A desk riser lifts on two pairs of crossed arms, all four to be the same piece: 120,000 a year. Take the middle pivot as zero.

Steel bearing sleeves, 14 mm outside and 24 mm long, cross the arm at 0 and +325 mm and must stand out at both sides. A 10 mm steel axle crosses at −325 mm. The arm swings between 6° and 45° from level. At the +325 pivot a flat bracket wall stands 15 mm from the pin's centre, and the arm's end sweeps past it. Folded, that pin may be only 15 mm above the desk.

With the load right over the fixed pins, one arm can see 85 N m at the middle pivot, and 150 N m if somebody leans on the top. It must not take a set. Indoor use, in plain sight.

Bending at the middle hole decides the section. Square tube 20 × 20 × 1.5 mm keeps about 525 mm³ there, not counting the sleeve: 160 MPa under load and 285 MPa with the lean. S355 carries that. A 1 mm wall keeps about 380 mm³ and would reach 395 MPa.

The 20 mm width leaves 2 mm of sleeve on each side for a weld bead, and the height leaves about 4 mm to the desk when folded.

I saw the tube to 674 mm and drill it in one jig, 14.1 mm for the sleeves and 10.2 mm for the axle, so that all four arms share the same centres. Both ends are milled to a 12 mm radius about their holes. A square end of that length would have its corners √(12² + 10²) = 15.6 mm from the pin and hit the bracket wall. After welding, the frame is powder coated.

The part in CadQuery (millimetres):

```python
"""Arm."""

import cadquery as cq

TUBE = 20
TUBE_R = 2.5
ARM, ARM_WALL, ARM_END_R, ARM_HOLE = 650, 1.5, 12, 10.2
ARM_PIVOTS = (0, ARM / 2)  # the crossing and the fixed end, from the middle of an arm
SLEEVE_HOLE = 14.1


def box_tube(width, height, wall, length):
    """Rectangular tube along x."""
    bore = (
        cq.Workplane("XY")
        .box(length, width - 2 * wall, height - 2 * wall)
        .edges("|X")
        .fillet(TUBE_R - wall)
    )
    return cq.Workplane("XY").box(length, width, height).edges("|X").fillet(TUBE_R).cut(bore)


profile = (
    cq.Workplane("XZ")
    .slot2D(ARM + 2 * ARM_END_R, 2 * ARM_END_R)
    .pushPoints([(x, 0) for x in ARM_PIVOTS])
    .circle(SLEEVE_HOLE / 2)
    .pushPoints([(-ARM / 2, 0)])
    .circle(ARM_HOLE / 2)
    .extrude(TUBE, both=True)
)

arm = box_tube(TUBE, TUBE, ARM_WALL, ARM + 2 * ARM_END_R).intersect(profile)

result = arm
```
